- Job: hold two horizontal plates of a wheeled robot's base apart, at each corner of a 234 x 300 mm rectangle.
- Datum: top of the lower plate. The upper plate's underside lies 73 mm above it, and all posts must agree, so that the plates stay parallel.
- Lower plate: 5 mm steel with a 6.6 mm hole on the post's axis, countersunk from below.
- Upper plate: 3 mm aluminium, yield 190 MPa, with a 6.6 mm hole on the same axis. A further spacer and deck are clamped down on it there.
- Load: 250 N push or pull, when the 50 kg robot is lifted unevenly and hangs on two posts.
- Dry indoor air.
- 4,000 a year.

The post is a spacer that also has to hold in tension, so it gets a thread at each end and M6 screws through the plates' holes.

I saw it from 14 mm bright bar in 6061-T6 and face it to 73 mm. The skin stays as drawn, and the only accurate size is the length.

Around an M6 thread the bar leaves a 4 mm wall. Inside the 0.5 mm chamfer, the end bears on the upper plate over π/4 × (13² − 6.6²) = 99 mm². A 5 kN clamp presses there with 51 MPa, well under the sheet's yield.

Each thread is 16 mm deep, 2.7 diameters, which suits aluminium. The 250 N load puts only 250 / 20 = 12 MPa on the screw's core. Both ends are alike, so the post can't go in upside down.

CAD program (build123d, mm):

```python
"""Chassis post."""

import math
from build123d import *

UP, DOWN, FORE, AFT, LEFT, RIGHT = (Vector(v) for v in [(0, 0, 1), (0, 0, -1), (0, -1, 0), (0, 1, 0), (-1, 0, 0), (1, 0, 0)])
CLEAR = {2.5: 2.9, 2.9: 3.4, 3: 3.4, 3.5: 3.9, 4: 4.5, 5: 5.5, 6: 6.6, 8: 9}
PITCH = {2: 0.4, 2.5: 0.45, 3: 0.5, 4: 0.7, 5: 0.8, 6: 1, 8: 1.25}
THICK = 5
CHASSIS_Z = 109
DECK_Z = 187
CHASSIS_TOP = CHASSIS_Z + THICK
POST_D = 14


def rod(d, start, way, length, draft=0):
    """A cylinder from start along way; with draft it widens by so many degrees a side."""
    plane = Plane(start, z_dir=way)
    if not draft:
        return Solid.make_cylinder(d / 2, length, plane)
    return Solid.make_cone(d / 2, d / 2 + length * math.tan(math.radians(draft)), length, plane)


def rounded(*points):
    """The face inside corners (x, y) or (x, y, radius)."""
    ends, edges = [], []
    for before, here, after in zip(points[-1:] + points, points, points[1:] + points[:1]):
        corner = Vector(here[:2])
        if len(here) < 3:
            ends.append((corner, corner))
            continue
        back, on = (Vector(before[:2]) - corner).normalized(), (Vector(after[:2]) - corner).normalized()
        half = math.radians(back.get_angle(on)) / 2
        reach = here[2] / math.tan(half)
        ends.append((corner + back * reach, corner + on * reach))
        edges.append(Edge.make_three_point_arc(ends[-1][0], corner + (back + on).normalized() * here[2] * (1 / math.sin(half) - 1), ends[-1][1]))
    edges += [Edge.make_line(a[1], b[0]) for a, b in zip(ends, ends[1:] + ends[:1]) if (a[1] - b[0]).length > 1e-6]
    face = Face(Wire(edges))
    return face if face.normal_at().Z > 0 else -face


def turned(*profile):
    """A solid of revolution about z from corners (radius, z) or (radius, z, fillet)."""
    return Solid.revolve(Plane.XZ * rounded(*profile), 360, Axis.Z)


def tapped(d, start, way, depth):
    """A blind thread with its core hole three pitches deeper."""
    core, deep = round(d - PITCH[d], 1) / 2, depth + 3 * PITCH[d]
    return Plane(start, z_dir=way) * turned((0, 0), (d / 2, 0), (d / 2, depth), (core, depth), (core, deep), (0, deep + 0.6 * core))


POST_L = DECK_Z - CHASSIS_TOP
POST_THREAD = 16
EDGE = 0.5
d = POST_D
length = POST_L
thread = 6
depth = POST_THREAD

with BuildPart() as part:
    Cylinder(d / 2, length, align=(Align.CENTER, Align.CENTER, Align.MIN))
    chamfer(part.edges().filter_by(GeomType.CIRCLE), EDGE)
    add([tapped(thread, (0, 0, 0), UP, depth), tapped(thread, (0, 0, length), DOWN, depth)] if depth else rod(CLEAR[thread], (0, 0, 0), UP, length), mode=Mode.SUBTRACT)

result = part.part
```
